- Front of an electrical box in a wall. Datum: its middle on the wall's face, z outward.
- Box mouth inside: x ±186, y -116 to 118 mm; it may lie 6 mm deep. Hide a hole 388 x 246.
- Device noses: 288 x 45, centred, faces at z = -4; handles swing to z = 11. No gap of 2.5 mm.
- M4 threads at y = 0: x = -177 from z = -10, x = 157 from z = -24.5. The screws must stay captive.
- Two hinge cups, 35 wide, at x = ±122, open at the top edge, y = 137.5; tapping screws 22 either side, y = 127.
- Latch, 13 x 9, at (0, -104), mouth at z = 14.
- Two inserts, 52 x 11, upright, one beyond each end of the noses; snap legs 39.9 over their outsides, 6.3 wide, for a 2.5 mm wall. They cover their own windows, and the right one hides its screw.
- A flat lid closes over it. Pull at any edge: 50 N.
- Self-extinguishing. Side cores only from outside.
- 50,000 a year.

The lid needs a face ahead of the handles, while the noses lie behind the wall. So the face stands at z = 14 and a recess of 326 x 139 mm sinks 19 mm to the noses. Its walls slope 25 degrees, which also frees the mould.

The cover is PC-ABS V0, 400 x 275 mm, with a 2.5 mm wall, from a two-plate mould without side cores. The slot is 289 x 45.8 mm and has a 1.5 mm collar round the noses.

A 1.5 mm spigot enters the box by 9 mm and still holds 3 mm when the box lies deep. Ribs bear on the box's edge. Long bosses lead to both threads. Each ends in a 2 mm web with a 3.6 mm hole, which holds back the M4 thread of a waisted screw. The right screw sits in a well in the recess's end wall.

Only two screws, at mid height, resist the pull, so corners will lift a little.

The model, in CadQuery:

```python
"""Cover."""

from math import cos, radians, sin, tan
import cadquery as cq

WIDTH, HEIGHT, CORNER = 400, 275, 20
WALL, SKIRT, DRAFT = 2.5, 2, 1
RIM, FACE, STEP, PIP = 10, 14, 3.5, (5, 4)
RECESS_W, RECESS_H, RECESS_R, RECESS_DEPTH, RECESS_SLOPE = 326, 139, 14, 19, 25
SCREW_X, DIMPLE_D, DIMPLE_DEPTH = -177, 23, 3
RIB, RIB_X, RIB_Y = 1.5, (-165, -50, 50, 165), (-80, 0, 80)  # they bear on the box's edge
PLASTER = 6  # screws, spigot and collar still engage when the box lies so far behind the wall's face
SPIGOT_Z, SPIGOT_PLAY, COLLAR_Z, TAB_Z = -PLASTER - 3, 0.5, -PLASTER - 11, -PLASTER - 4
PILLAR_X = 157
PILLAR_L = 50
WELL_D = 7.3
WELL_Z = -9
BOSS_D, BOSS_BORE, WEB, WEB_HOLE = 9.5, 4.8, 2, 3.6  # the thread is wound once through the web, which then keeps the screw
HINGE_X, HINGE_Y, HINGE_Z = (-122, 122), HEIGHT / 2 - 5.5, 6.5
LUG_W = 21
POCKET_W = LUG_W + 0.4
POCKET_Y = HINGE_Y - 8.5
BARREL_L = 6
BARREL_X = POCKET_W / 2 + 0.8
CUP_W, CUP_Y = 2 * (BARREL_X + BARREL_L), POCKET_Y - WALL
CUP_L, CUP_R, CUP_PLAY = 30, 4, 0.25  # the outline runs on past the cover's top edge
WING_W, WING_H, WING_Y = 11.5, 4.5, (CUP_Y - 1.5, HEIGHT / 2 - SKIRT - 0.05)  # the wings butt on the cover's skirt
CUP_SCREWS = [(s * (CUP_W / 2 + 4.5), 127) for s in (-1, 1)]
CUP_SEAT = 2.5
TAPPING_PILOT = 2.3
CUP_SCREW_L = 9.5
STOP_H = 1.2
STOP_W = 12
BRACE_X, BRACE_L = (CUP_W / 2 + 1.2, CUP_W / 2 + WING_W - 1), (HEIGHT - RECESS_H) / 2 + 10
LATCH_Y = -104
LATCH_W = 13
LATCH_H = 9
SEAT = 1
INSERT_DOWN = 9
INSERT_HOLE_X = 18
INSERT_HOLE_L = 4
INSERT_HOLE_W = 6.5
T, BEND_R = 1, 1
BOX_W, BOX_H, BOX_D = 376, 234, 92
RAIL_H = 7.5
RAIL_Z = -68
PILLAR_Z = RAIL_Z - RAIL_H + T + PILLAR_L
MODULE = 18
BREAKERS = 10
ROW = MODULE * (BREAKERS + 2 + 4)
NOSE_H = 45
SLOT_L, SLOT_H = ROW + 1, NOSE_H + 0.8
BOTTOM_PLATE = (BOX_W - 2 * T, BOX_D - T)
SIDES = (-1, 1)


def pad(length, width, radius, z, height, taper=DRAFT, at=(0, 0)):
    """A drafted block with round corners that starts at z; a negative height points into the wall."""
    outline = cq.Sketch().rect(length, width)
    if radius:
        outline = outline.vertices().fillet(radius)
    plane = cq.Plane(origin=(*at, z), xDir=(1, 0, 0), normal=(0, 0, height))
    return cq.Workplane(plane).placeSketch(outline).extrude(abs(height), taper=taper)


def cone(bottom_r, top_r, height, at):
    """An upright cone that stands on the point at."""
    return cq.Workplane(obj=cq.Solid.makeCone(bottom_r, top_r, height, cq.Vector(*at)))


def insert_place(side):
    """On an end wall of the recess: z out of the wall's face, x upright."""
    slope = radians(RECESS_SLOPE)
    origin = (side * (RECESS_W / 2 - INSERT_DOWN * tan(slope)), 0, FACE - INSERT_DOWN)
    return cq.Plane(origin=origin, xDir=(0, side, 0), normal=(-side * cos(slope), 0, sin(slope)))


def recess(under):
    grow = under / cos(radians(RECESS_SLOPE))
    tub = pad(RECESS_W + 2 * grow, RECESS_H + 2 * grow, RECESS_R + grow, FACE, -RECESS_DEPTH - under, RECESS_SLOPE)
    return tub.edges("<Z").fillet(2.5 + under)


def cover_body(under):
    """All that lies behind the cover's face, or behind a surface so far under it."""
    side = min(under, SKIRT)
    body = pad(WIDTH - 2 * side, HEIGHT - 2 * side, CORNER - side, 0, RIM - side)
    if not under:
        body = body.edges(">Z").fillet(1.5)
    inset = STEP + side
    body = (
        body.union(pad(WIDTH - 2 * inset, HEIGHT - 2 * inset, CORNER - inset, RIM - side, FACE - under - RIM + side, 3))
        .union(pad(RECESS_W + 20 + under, RECESS_H + 20 + under, 0, 0, -RECESS_DEPTH - under, 0))
        .cut(recess(under))
    )
    if not under:
        body = body.edges(">Z").fillet(2)
    return body.cut(cone(6, DIMPLE_D / 2, DIMPLE_DEPTH, (SCREW_X, 0, FACE - under - DIMPLE_DEPTH)))


def lid_stop(x, width, height=STOP_H):
    """A pad on the top edge, under the rim of the open lid."""
    return pad(width, height + 1, 0, 0, HINGE_Z, 0.5, (x, (HEIGHT + height - 1) / 2))


def cup_outline(play):
    return pad(CUP_W + 2 * play, CUP_L + 2 * play, CUP_R + play, 0, FACE, 0.6, (0, CUP_Y + CUP_L / 2))


def sleeve(length, width, radius, z, to_z, at=(0, 0)):
    """A wall round an opening of these sizes, from z into the box."""
    outer = pad(length + 2 * RIB, width + 2 * RIB, radius + RIB, z, to_z - z, 0.5, at)
    return outer.cut(pad(length, width, radius, z, to_z - z, -0.5, at))


def well_wall():
    return cone(WELL_D / 2 + WEB, WELL_D / 2 + WEB + 0.2, FACE - WALL - WELL_Z + WEB, (PILLAR_X, 0, WELL_Z - WEB))


def wings(play):
    low, high = WING_Y
    return pad(CUP_W + 2 * (WING_W + play), high - low + 2 * play, 1, 0, WING_H, at=(0, (low + high) / 2))


inside, floor, shell = FACE - WALL, FACE - RECESS_DEPTH, cover_body(WALL / 2)
cover = cover_body(0).cut(cover_body(WALL))

# Device slot; its collar round the noses
cover = cover.cut(pad(SLOT_L, SLOT_H, 0.3, floor + 1, -WALL - 2, 0))
cover = cover.union(sleeve(SLOT_L, SLOT_H, 0.3, floor - WALL, COLLAR_Z))

# A spigot closes the box's mouth all round and keeps the cover from sliding; ribs lie on the box's edge
inset = 2 * (RIB + SPIGOT_PLAY)
cover = cover.union(
    sleeve(BOTTOM_PLATE[0] - 2 * T - inset, BOX_H + BEND_R - T - inset, 1, inside, SPIGOT_Z, (0, (BEND_R + T) / 2))
)
for s in SIDES:
    for x in RIB_X:
        cover = cover.union(pad(RIB, 18, 0, inside, -inside, 0.5, (x, s * (BOX_H / 2 + 3))))
    for y in RIB_Y:
        cover = cover.union(pad(14, RIB, 0, inside, -inside, 0.5, (s * BOX_W / 2, y)))

# Screw bosses
# The right screw lies in a well under the insert; the well's mouth leaves a nick for a blade
for x, foot, seat in ((SCREW_X, TAB_Z, FACE - DIMPLE_DEPTH), (PILLAR_X, PILLAR_Z, WELL_Z)):
    cover = cover.union(cone(BOSS_D / 2, BOSS_D / 2 + 0.3, seat - foot - WEB / 2, (x, 0, foot)))
    cover = cover.cut(cone(BOSS_BORE / 2 + 0.2, BOSS_BORE / 2, seat - foot - WEB, (x, 0, foot)))
cover = cover.union(well_wall().cut(recess(WALL / 2)))
cover = cover.cut(cone(WELL_D / 2, WELL_D / 2 + 0.25, FACE - WELL_Z, (PILLAR_X, 0, WELL_Z)))
cover = cover.cut(
    cq.Workplane("XY").pushPoints([(SCREW_X, 0), (PILLAR_X, 0)]).circle(WEB_HOLE / 2).extrude(FACE, both=True)
)

# Notches for the hinge cups, stops beside them, and the pip on the rim's step
for x in HINGE_X:
    cover = cover.cut(cup_outline(CUP_PLAY).translate((x, 0, 0)))
    for s in SIDES:
        cover = cover.union(lid_stop(x + s * (CUP_W + STOP_W + 0.8) / 2, STOP_W))
cover = cover.union(pad(*PIP, 0.8, RIM - SKIRT, SKIRT + 1, at=(0, (HEIGHT - PIP[1]) / 2 - 0.5)))

# The cups' wings are screwed to bosses, and lie on braces that run to the recess
for x in HINGE_X:
    for s in SIDES:
        for dx in BRACE_X:
            brace = pad(RIB, BRACE_L, 0, inside, -inside, 0.5, (x + s * dx, (HEIGHT - BRACE_L) / 2))
            cover = cover.union(brace.intersect(shell).cut(wings(0.5).translate((x, 0, 0))))
        cover = cover.union(pad(WING_W - 2, RIB, 0, inside, WING_H - inside, 0.5, (x + s * sum(BRACE_X) / 2, CUP_Y)))
    for dx, y in CUP_SCREWS:
        cover = cover.union(cone(3.1, 3.2, inside - WING_H, (x + dx, y, WING_H)))
        cover = cover.cut(
            cq.Workplane("XY", origin=(x + dx, y, WING_H))
            .circle(TAPPING_PILOT / 2)
            .extrude(CUP_SEAT + CUP_SCREW_L + 0.5 - WING_H)
        )

# Latch seat and insert windows
cover = cover.cut(pad(23, LATCH_H + 2.5, 4.5, FACE, -SEAT, 3, (3, LATCH_Y)))
cover = cover.cut(cq.Workplane("XY", origin=(0, LATCH_Y, FACE)).box(LATCH_W + 0.2, LATCH_H + 0.2, 3 * WALL))
for side in SIDES:
    cover = cover.cut(
        cq.Workplane(insert_place(side))
        .pushPoints([(s * INSERT_HOLE_X, 0) for s in SIDES])
        .box(INSERT_HOLE_L, INSERT_HOLE_W, 2 * WALL + 0.2)
    )

result = cover
```
